Half of the housing that hangs a spinning-disc nozzle under a drone's motor mount. The housing splits on the plane y = 0; this half is on the +y side. Datum: the nozzle's axis, z up from the arm tube's axis.

- Mount: a 47.7 × 61.7 mm opening (x by y), its corners rounded to 1.8 mm, in a floor from z = −48 to −45. Above the floor a side wall, from y = 32.3 to 34.8, has 4 mm holes at x = ±17, z = −38.
- Feed ring below: a collar of 58.6 mm diameter enters up to z = −194, and a flange stops at z = −220. One radial 3.5 mm screw at x = 0, z = −200.
- Inside: a 42 mm motor from z = −220 to −170; its lead enters from +x at z = −88.
- Drip valve, on the other half's outside: two M4 screws pass both halves at x = 38, z = −130 and −174. Its body stands beside both halves from x = 44.5.
- The other half's screws, 2.9 mm, arrive at x = ±35.5, z = −210.
- The nozzle weighs 0.5 kg; shocks of 3 g.
- Crop chemicals. 20,000 a year.

Splitting the housing lengthwise lets motor and ring go in sideways and leaves each half open for a plain two-part mould. Glass-filled nylon resists the chemicals. Walls are 2.5 mm.

The head is a box 47 mm wide and 30.5 mm deep, about 0.3 mm clear of the mount's opening on each side. At the opening's rounded corners, though, sharp edges would be only 0.06 mm clear, less than moulding and casting vary, and it might not go in. So the head's outer face is rounded to 1 mm all round, which gives 0.3 mm there too. The other half's head meets the same corners, and its designer is asked for the same 1 mm. Two bosses inside it take the mount's screws. With the other half's two, four screws hold 0.5 kg × 3 g = 15 N, so assembly sets their size. They cross a gap of 1.8 mm to the mount's wall, and draw each half outward until it rests on the opening's edge, which opens the split at the head by up to 0.7 mm.

Below the head a round body widens from 40 to 66 mm. At the foot its 29.5 mm inner radius fits round the ring's collar, with a small flat for the ring's screw, which thins the wall there to 1.4 mm, still ample for 15 N.

A flange 3.5 mm thick backs the valve and has 4.6 mm holes for its screws. Two ears have 2.4 mm pilots, in which the other half's screws bite. A notch in the split edge admits the motor's lead.

The part in CadQuery (millimetres):

```python
"""Right nozzle shell."""

import math
import cadquery as cq

NOZZLE_SCREW = 17
NOZZLE_SCREW_Z = -38
NOZZLE_PROFILE = [(20, -56), (20, -66), (22.5, -70), (23, -80), (28, -105), (32, -150), (33, -190), (32, -220)]
NOZZLE_WALL = 2.5
FEED_Z = -220
FEED_SCREW_Y = 31.6
FEED_SCREW_Z = -200
VALVE_SCREWS = ((38, -130), (38, -174))
SHELL_SCREWS, SHELL_EAR = ((-35.5, -210), (35.5, -210)), 6.5
SPINNER_LEAD_Z = -88

NOZZLE_HEAD, NOZZLE_HEAD_X = 30.5, 23.5


def side(y=0, z=0):
    """A workplane in XZ at the given y and z; a negative extrusion goes outward, to +y."""
    return cq.Workplane("XZ", origin=(0, y, z))


def turned(*profile):
    """Revolves (radius, height) corners about Z."""
    return cq.Workplane("YZ").polyline([(-r, z) for r, z in profile]).close().revolve(360, (0, 0), (0, 1))


w, ends = NOZZLE_WALL, ((0, FEED_Z), (0, NOZZLE_PROFILE[0][1]))
heads = [(x, NOZZLE_SCREW_Z) for x in (-NOZZLE_SCREW, NOZZLE_SCREW)]
screw_hole = 2.4

head = (
    side(z=-44.5)
    .placeSketch(cq.Sketch().rect(2 * NOZZLE_HEAD_X, 27).vertices().fillet(4))
    .extrude(-NOZZLE_HEAD, taper=1)
    .faces(">Y")
    .edges()
    .fillet(1)  # clears the rounded corners of the mount's opening
)
flank = (
    side()
    .placeSketch(
        cq.Sketch()
        .polygon([(20, -92), (44, -124), (44, -180), (26, -196), (20, -92)])
        .vertices(">X")
        .fillet(6)
    )
    .extrude(-3.5, taper=2)
)
ears = side().pushPoints(SHELL_SCREWS).circle(4).extrude(-SHELL_EAR, taper=2)

part = turned(*NOZZLE_PROFILE, *ends).union(head).union(flank).union(ears)

scoop = (
    cq.Workplane("YZ")
    .polyline([
        (34, FEED_SCREW_Z - 14),
        (FEED_SCREW_Y, FEED_SCREW_Z - 4),
        (FEED_SCREW_Y, FEED_SCREW_Z + 4),
        (34, FEED_SCREW_Z + 14),
    ])
    .close()
    .extrude(20, both=True)
)
pocket = (
    side(z=-44.5)
    .placeSketch(cq.Sketch().rect(42, 22).vertices().fillet(1.5))
    .extrude(-(NOZZLE_HEAD - w), taper=1)
)
bore = turned((0, -50), (NOZZLE_PROFILE[0][0] - w, -50), *[(r - w, z) for r, z in NOZZLE_PROFILE[1:]], ends[0])
part = part.cut(scoop).cut(pocket).cut(bore)

bosses = (
    side(y=NOZZLE_HEAD - w)
    .placeSketch(
        cq.Sketch()
        .push([(x + math.copysign(1, x), z + 1) for x, z in heads])
        .rect(9, 9)
        .reset()
        .vertices()
        .fillet(3.4)
    )
    .extrude(11 - w, taper=1)
)
part = part.union(bosses)

part = (
    part
    .cut(side(y=NOZZLE_HEAD).pushPoints(heads).circle(2.9 / 2).extrude(11, taper=0.6))
    .cut(side().center(25, SPINNER_LEAD_Z).rect(30, 7).extrude(-3.2, taper=3))  # way in for the motor's lead
    .cut(side().pushPoints(VALVE_SCREWS).circle(4.6 / 2).extrude(-3.5, taper=1))
    .cut(side(y=SHELL_EAR).pushPoints(SHELL_SCREWS).circle(screw_hole / 2).extrude(SHELL_EAR, taper=0.6))
    .cut(side(y=28, z=FEED_SCREW_Z).circle(4.1 / 2).extrude(-(FEED_SCREW_Y - 28), taper=1))
    .intersect(side(z=FEED_Z / 2).rect(120, -FEED_Z).extrude(-40, taper=0.6))
)

result = part
```
